A satellite receiver sits in a small plastic box on a drone's mast. The box has a screwed lid, and the joint between them must keep water out.

- Datum: the box's centre, in the plane of its rim. The rim is 32 x 36 mm outside with corners of 3.5 mm radius, and its wall is 1.8 mm thick.
- In each corner the rim widens to a pad, which begins 9 mm from the centre in the short direction and 11 mm in the long one.
- Four screws stand in a rectangle of 25 x 29 mm. Round each, the lid has a collar 4 mm across and 2 mm high that rests on the rim.
- Both faces are printed and slightly rough.
- IP67, salt water, sun.
- 100 a year.

The collars fix the closed gap at 2 mm however hard the screws are turned, so the gasket's free thickness alone sets the squeeze. At 2.5 mm it is pressed by 0.5 mm, or 20%.

Soft silicone of 30 Shore A fills the roughness of printed faces at that squeeze without bowing the lid between its screws. It also stands sun and salt water. The shape is flat, so it is cut from sheet and needs no mould.

Its outline follows the rim: 1.8 mm wide along the sides, widening over the corner pads. There, 4.2 mm holes clear the collars by 0.1 mm all round. The material left beside each hole is 1.4 mm at its narrowest, both inside and outside. The seal therefore runs unbroken on the inner side of every screw, and water that creeps down a thread still meets it.

CAD program (CadQuery, mm):

```python
"""Head gasket."""

import cadquery as cq

HEAD = (32, 36, 12)
HEAD_R = 3.5
HEAD_WALL = 1.8
HEAD_SCREWS = (25, 29)
GASKET_T = 2.5
COLLAR_D = 4
CORNER_POST = 10


def head_room(height):
    posts = (
        cq.Workplane("XY")
        .rarray(HEAD_SCREWS[0] + 3, HEAD_SCREWS[1] + 3, 2, 2)
        .rect(CORNER_POST, CORNER_POST)
        .extrude(height)
        .edges("|Z")
        .fillet(3)
    )
    return (
        cq.Workplane("XY")
        .rect(HEAD[0] - 2 * HEAD_WALL, HEAD[1] - 2 * HEAD_WALL)
        .extrude(height)
        .cut(posts)
    )


def head_plate(height, hole):
    return (
        cq.Workplane("XY")
        .rect(*HEAD[:2])
        .extrude(height)
        .edges("|Z")
        .fillet(HEAD_R)
        .faces(">Z")
        .workplane(origin=(0, 0, 0))
        .rarray(*HEAD_SCREWS, 2, 2)
        .hole(hole)
    )


result = head_plate(GASKET_T, COLLAR_D + 0.2).cut(head_room(GASKET_T))
```
